- Retains a round filter or lens in its threaded pocket, in an optical attachment for microscopes.
- Glass: 25 mm across and 3.5 mm thick in its mount, resting on a shoulder with a 22 mm opening.
- Pocket: 6.5 mm deep in all, with an M29 x 0.5 thread in its outer 3.5 mm.
- In some places another part slides past 0.1 mm above the pocket's mouth, so nothing may stand out further.
- The ring must not narrow the 22 mm opening or throw stray light into the beam.
- Users change filters by hand with a simple flat tool.
- The only load is the light pressure that keeps the glass from rattling.
- Seven per attachment, 1,400 a year; 5 to 30 °C.

With the glass in place, 3 mm of the pocket is left, so the ring is 3 mm thick and ends flush with the mouth. That gives six turns of the 0.5 mm thread, ample for a ring that only keeps glass from moving.

Its 23 mm bore is 1 mm wider than the shoulder's opening, so the ring does not limit the beam. It still covers the outer 1 mm of the glass all round.

A slot 1.8 mm wide and 1 mm deep crosses the outer face. A flat blade can bridge the bore and turn both sides together, and 2 mm of metal remains under the slot.

The ring is turned from 6061-T6 bar, where bore, faces and fine thread are all lathe work; the slot is milled afterwards. Black anodising cuts reflections from the bore.

The model, in OpenSCAD:

```openscad
// Filter ring.

$fn = 96;

RING_D = 29;
RING_IN = 23;
RING_T = 3;
RING_SLOT = [1.8, 1];  // width, depth

eps = 0.01;

module sleeve(outside, inside, length) {
    linear_extrude(length)
        difference() {
            circle(d = outside);
            circle(d = inside);
        }
}

module ring() {
    difference() {
        sleeve(RING_D, RING_IN, RING_T);
        translate([-(RING_D + 1) / 2, -RING_SLOT[0] / 2, RING_T - RING_SLOT[1]])
            cube([RING_D + 1, RING_SLOT[0], RING_SLOT[1] + eps]);
    }
}

ring();
```
